Pressed down 66°, the lever on the inside of a door has to come back up by itself. This spring returns it.

Seen from indoors, in mm from the lever's axis; z from the door, angles anticlockwise from the right.
- Fixed end: a 9 mm post at (0, -21.5).
- Moving end: a tab on the lever's cage, inner face 17 from the axis. At rest its pushing corner is at radius 17.3, -23°; it moves anticlockwise.
- Room: z 0.8 to 8.8, round a sleeve of 23.3 diameter, and inside radius 16.9 except for the ends.
- The lever's weight pulls with about 20 N mm.
- 73,000 openings, dry, indoors.

One per set, so 150,000 a year.

A ring-shaped room round a sleeve suits a torsion spring, coiled from spring-steel wire that already has its zinc. Plating the finished coil could leave hydrogen in it, which cracks hard wire under load.

I take 1.3 mm wire on a mean radius of 13.5 mm, with three turns at 1.6 mm pitch. The coil is 6.1 mm high in the 8 mm available, and the gaps between turns keep them from rubbing.

The lever winds the coil tighter. Over 66° its mean diameter shrinks from 27 to about 25.4 mm, so the inside becomes 24.1 mm and doesn't grip the 23.3 mm sleeve. The coil does lean on one side of the sleeve, because post and tab push both legs the same way.

The rate is 206,000 x 1.3⁴ / (64 x 27 x 3) = 113 N mm per radian. A full stroke adds 130 N mm, or about 600 MPa in the wire, and the lever's weight is only 20 N mm.

Both legs are 14 mm long and leave the coil at a tangent, one inside the post and one inside the tab, so neither end needs a hook. The shape is as fitted; the coiler sets the free angle of the moving leg 45° further round, clockwise, for preload. The free coil has a mean diameter of 28.2 mm, which those 45° bring down to 27. Coiled at 27 mm, it would close to 23.1 mm inside at full stroke and grip the sleeve. At rest the coil has 1.2 mm of room to lean over to the sleeve, which lets the legs back by about 13°. The other 32° give 63 N mm to hold the lever up against its 20 N mm. At full stroke the wire is wound by 111° at most: 219 N mm, or about 1,000 MPa, where 1.3 mm spring wire breaks at about 1,900 MPa.

The model, in CadQuery:

```python
"""Lever spring, as fitted.

The coil's axis is z; the fixed leg leaves the coil on the x axis, with the middle of its wire at z = 0.
To stand as in the brief, the model is turned -60.4 degrees about z and raised 2.8 mm.
"""

from math import acos, atan2, cos, degrees, radians, sin
import cadquery as cq

LATCH_SWING = 66
ROSE_SCREWS = [(0, 21.5), (0, -21.5)]
LINER_POST = 9
CAGE_ARM = (17, 6)
TORSION = (1.3, 13.5, 3, 1.6, 14)  # wire, mean radius, whole turns, pitch, legs


def radial(r, angle):
    return cq.Vector(r * cos(radians(angle)), r * sin(radians(angle)), 0)


CAGE_WAY = -LATCH_SWING / 2


def torsion_ends():
    """The angles at which the legs leave the coil, to lie on the liner's post and on the cage's tab."""
    wire, r = TORSION[:2]
    corner = cq.Vector(CAGE_ARM[0], CAGE_ARM[1] / 2, 0)
    fixed = -90 + degrees(acos((r + wire / 2 + LINER_POST / 2 + 0.05) / ROSE_SCREWS[0][1]))
    return fixed, CAGE_WAY + degrees(atan2(corner.y, corner.x) - acos((r + wire / 2) / corner.Length))


wire, r, turns, pitch, leg = TORSION
fixed, moving = torsion_ends()

coil = cq.Wire.makeHelix(pitch, pitch * (turns + (moving - fixed) / 360), r).Edges()[0]
pieces = [coil.trim(coil.paramAt(k / 6), coil.paramAt((k + 1) / 6)) for k in range(6)]
start, end = coil.positionAt(0), coil.positionAt(1)
way = radial(1, 90 + moving - fixed)
first = cq.Edge.makeSpline(
    [cq.Vector(r, -leg, 0), start], tangents=[cq.Vector(0, 1, 0), coil.tangentAt(0)]
)
last = cq.Edge.makeSpline([end, end + way * leg], tangents=[coil.tangentAt(1), way])

path = pieces[0].fuse(*pieces[1:]).clean()
path = path.fuse(first).clean()
path = path.fuse(last).clean()

result = (
    cq.Workplane("XZ", origin=(r, -leg, 0))
    .circle(wire / 2)
    .sweep(cq.Workplane(obj=cq.Wire.assembleEdges(path.Edges())))
)
```
